- Closes the cable box on a robot's base and carries its connectors. It must draw out with the leads attached.
- Datum: the box's middle, and the base's mounting face (x, y).
- Box face: 200 mm wide, 176 mm high; opening x ±80, y 32 to 154; M5 threads at x ±88 with y 20, 93 and 165, and at x 0 with y 20 and 165.
- Motor connector at (−56, 93): M4 screws at ±16, ±51.5. Its insert, with a 34×85 mm flange, enters from behind.
- Data socket M20×1 at (62, 134); air unions M14×1 at (12, 131) and (35, 131).
- Harness post behind: M5 screws at (−26, 144) and (−8, 144).
- Circuit board: four press-in standoffs, 4.2 mm, at (22 ±47, 79 ±37).
- IP 65; 40 a year.

Everything that the leads end on, except one earth screw in the base, is fixed to this one plate, so it comes out like a drawer.

The plate has to hold threads, not only close a hole. At 5 mm, M5 gets six turns and the fine threads of socket and unions get five, so nothing needs a nut inside the box. S235 takes these threads well and costs little.

The outline is 194×163 mm. It stays 3 mm inside the box's sides and top, and covers the opening by at least 17 mm all round, which leaves a broad land for sealant.

The window for the motor connector is 35×86 mm, so the insert's flange passes with 0.5 mm on each side.

Outline, window and clearance holes are cut by laser. The other holes are drilled, tapped and, for the standoffs, reamed in a jig. Tumbling and zinc plating follow.

CAD program (FreeCAD, mm):

```python
"""Connector plate."""

import FreeCAD as App
import Part
from FreeCAD import Vector

OVER = 0.5


def oblong(u0, u1, v0, v1, r, z0, z1):
    """A block with rounded upright edges, from one height to another."""
    block = Part.makeBox(u1 - u0, v1 - v0, z1 - z0, Vector(u0, v0, z0))
    upright = [e for e in block.Edges if e.BoundBox.ZLength > (z1 - z0) / 2]
    return block.makeFillet(r, upright)


def drill(spots, d, depth):
    """The room that like through holes take, below z = depth."""
    return [Part.makeCylinder(d / 2, depth + 2 * OVER, Vector(x, y, -OVER)) for x, y in spots]


BOX_SPOTS = [(y, z) for y in (-88, 0, 88) for z in (20, 93, 165) if (y, z) != (0, 93)]
SHEET_T = 5  # sheet that carries threads
POST_HOLES = [(-10, y) for y in (-9, 9)]
BULKHEAD_D = 14
PANEL = (-97, 97, 10, 173, 5)
PANEL_T = SHEET_T
X30_AT, X30_HOLE, X31_AT, AIR_AT = (-56, 93), (35, 86), (62, 134), [(12, 131), (35, 131)]
POST_AT = (-17, 134)  # the post's x runs along -Y, its y along -X
BOARD_AT = (22, 79)
BOARD_SIZE = (104, 84)
BOARD_SPOTS = [(a * (BOARD_SIZE[0] / 2 - 5), b * (BOARD_SIZE[1] / 2 - 5)) for a in (-1, 1) for b in (-1, 1)]
X30_SCREWS = [(a * 16, b * 51.5) for a in (-1, 1) for b in (-1, 1)]  # size 16 B bulkhead housing

PANEL_HOLES = (
    drill(BOX_SPOTS, 5.5, PANEL_T)  # M5 clearance
    + drill([(X30_AT[0] + x, X30_AT[1] + y) for x, y in X30_SCREWS], 4, PANEL_T)  # M4
    + drill([(POST_AT[0] - y, POST_AT[1] - x) for x, y in POST_HOLES], 5, PANEL_T)  # M5
    + drill([X31_AT], 20, PANEL_T)  # M20 x 1
    + drill(AIR_AT, BULKHEAD_D, PANEL_T)  # M14 x 1
    + drill([(BOARD_AT[0] + x, BOARD_AT[1] + y) for x, y in BOARD_SPOTS], 4.2, PANEL_T)
)

panel = oblong(*PANEL, 0, PANEL_T)
window = oblong(X30_AT[0] - X30_HOLE[0] / 2, X30_AT[0] + X30_HOLE[0] / 2,
                X30_AT[1] - X30_HOLE[1] / 2, X30_AT[1] + X30_HOLE[1] / 2, 3, -OVER, PANEL_T + OVER)

result = panel.cut([window] + PANEL_HOLES)
Part.show(result)
```
